Design the cross member that carries the drive end of a plotter's flat bed and also holds the drive motor's bracket. It lies on two side-rail flanges whose walls are 1,132 mm apart, and the bed rests 50 mm above those flanges. From its mid-length, M8 screws come up through the flanges at ±545 mm; the bed has M6 threads in its underside at ±150 and ±450 mm. The bracket takes two M6 screws on the drive-side face, at +88 and +106 mm and 25 mm above the flanges, and a cable bundle in a grommet for a 30 mm hole crosses at +330 mm, at the same height. Loads are 300 N down at mid-length and 8 N m of twist from the bracket. Yearly need: 200.

The member spans 1,090 mm between its screws and is both bent and twisted, which suits a closed section. Steel tube, 30 mm wide, 50 mm high and 2 mm thick, fills the given height. Its 97,500 mm⁴, with the corners rounded, lets 300 N sag it 0.40 mm. It is sawn to 1,130 mm, 1 mm short of each wall.

The bed's threads face down, so its screws go in from inside the tube: a 6.6 mm hole in the top wall, and below it a 12 mm hole that passes the 10 mm screw head and the key. The 2 mm walls are too thin for M8 and M6 threads, so the flange and bracket screws get countersunk holes for blind rivet nuts. The 30 mm cable hole sits at mid-height, where it leaves 10 mm of side wall above and below.

The model, in build123d:

```python
"""Motor bearer. It runs along y from its mid-length; z = 0 is its mid-height, 25 mm above the flanges, and +x is the drive side."""

from build123d import *

CLEAR = {3: 3.4, 4: 4.5, 5: 5.5, 6: 6.6, 8: 9}
RIVET_NUT = {6: (9, 11, 15), 8: (11, 13, 17)}  # body, countersunk head, length
TUBE_WALL, TUBE_R = 2, 3
RIDGE_Y = 566
BOLT_U = -21
BED_W = 2 * RIDGE_Y - 2
BEARER_W, BEARER_H, BEARER_L = 30, 50, BED_W
BED_SCREWS, ACCESS_D = [-450, -150, 150, 450], 12
GROMMET_HOLE = 30
HARNESS_Y = 330
BRACKET_BOLTS = (28, 46)
BRACKET_Y = 60
UP = (0, 0, 1)
DOWN = (0, 0, -1)
LEFT = (-1, 0, 0)
ON_BASE = (Align.CENTER, Align.CENTER, Align.MIN)
BOTH = (-1, 1)


def facing(point, way, x=None):
    """A place at a point, with its z axis along way."""
    return Location(Plane(origin=point, x_dir=x, z_dir=way))


def studs(points, way, d, length, mode=Mode.ADD):
    with Locations(*[facing(p, way) for p in points]):
        Cylinder(d / 2, length, align=ON_BASE, mode=mode)


def drill(points, way, d, depth):
    studs(points, way, d, depth, Mode.SUBTRACT)


def countersink(points, way, d, hole):
    with Locations(*[facing(p, way) for p in points]):
        Cone(d / 2, hole / 2, (d - hole) / 2, align=ON_BASE, mode=Mode.SUBTRACT)


def rivet_holes(points, way, d):
    drill(points, way, RIVET_NUT[d][0], TUBE_WALL)
    countersink(points, way, RIVET_NUT[d][1], RIVET_NUT[d][0])


def tube_section(w, h):
    with BuildSketch() as section:
        RectangleRounded(w, h, TUBE_R)
        RectangleRounded(w - 2 * TUBE_WALL, h - 2 * TUBE_WALL, TUBE_R - TUBE_WALL, mode=Mode.SUBTRACT)
    return section.sketch


def make_bearer():
    with BuildPart() as bearer:
        extrude(Plane.XZ * tube_section(BEARER_W, BEARER_H), BEARER_L / 2, both=True)
        rivet_holes([(0, s * (RIDGE_Y + BOLT_U), -BEARER_H / 2) for s in BOTH], UP, 8)
        drill([(0, y, -BEARER_H / 2) for y in BED_SCREWS], UP, ACCESS_D, TUBE_WALL)
        drill([(0, y, BEARER_H / 2) for y in BED_SCREWS], DOWN, CLEAR[6], TUBE_WALL)
        drill([(BEARER_W / 2, HARNESS_Y, 0)], LEFT, GROMMET_HOLE, BEARER_W)
    return bearer.part


with BuildPart() as bearer:
    add(make_bearer())
    rivet_holes([(BEARER_W / 2, BRACKET_Y + y, 0) for y in BRACKET_BOLTS], LEFT, 6)

result = bearer.part
```
